A thin steel shaft, 15.96 mm in diameter, runs inside a steel tube of 17.8 mm bore in a robot's forearm. It needs steadying between its end bearings, which are 1,362 mm apart.

- The shaft turns at up to 2,750 rpm and the tube at up to 2,370 rpm, at times in opposite directions.
- Support is wanted about 470 and 910 mm from the shaft's rear end.
- A plain bush of 16 mm bore, fixed in the tube's rear end, already holds the shaft about 70 mm from its rear end.
- The shaft has no shoulder or groove there, and must not get one.
- A rubber seal is already on the shaft near its front end, so the part goes on from the rear.
- Shaft and part must slide into the tube together.
- Two per arm, 24 a year.

Left alone, a 16 mm steel shaft over the 1,296 mm from bush to front bearing whirls at about 1,150 rpm, far below its running speed. Two supports cut the longest free length to about 449 mm, and whirling moves up to some 9,600 rpm.

There is less than 1 mm between shaft and tube, so a rolling bearing is out. A plain ring fits: 16 mm bore, 17.55 mm outside, 15 mm long. The 0.25 mm of play in the tube lets it pass along the bore from the tube's front end; it can't pass the bush at the rear.

Phosphor bronze rubs on steel without seizing if it is greased. With shaft and tube at full speed in opposite directions it rubs at up to 4.7 m/s, too fast to run dry, so the ring's outside and the tube's bore get a film of grease once the compound below has set, before the shaft goes into the tube. Grease on the ring alone would be wiped off, as the rear ring slides some 770 mm along the bore. The ring slides along the plain shaft to a mark and is fixed with retaining compound, so the shaft needs no groove. Small chamfers on the outer edges lead it into the tube. Turning from bar in a collet makes it in one go.

CAD program (FreeCAD, mm):

```python
"""J6 steady ring."""

import FreeCAD as App
import Part
from FreeCAD import Vector

J5_SHAFT_BORE = 17.8
J6_SHAFT_BODY = 16
STEADY_WIDTH = 15
STEADY_PLAY = 0.25
CHAMFER = 0.4

d = J5_SHAFT_BORE - STEADY_PLAY

inner = J6_SHAFT_BODY / 2
outer = d / 2
profile = Part.makePolygon([
    Vector(inner, 0, 0),
    Vector(outer - CHAMFER, 0, 0),
    Vector(outer, 0, CHAMFER),
    Vector(outer, 0, STEADY_WIDTH - CHAMFER),
    Vector(outer - CHAMFER, 0, STEADY_WIDTH),
    Vector(inner, 0, STEADY_WIDTH),
    Vector(inner, 0, 0),
])
ring = Part.Face(profile).revolve(Vector(0, 0, 0), Vector(0, 0, 1), 360)

result = ring
Part.show(result)
```
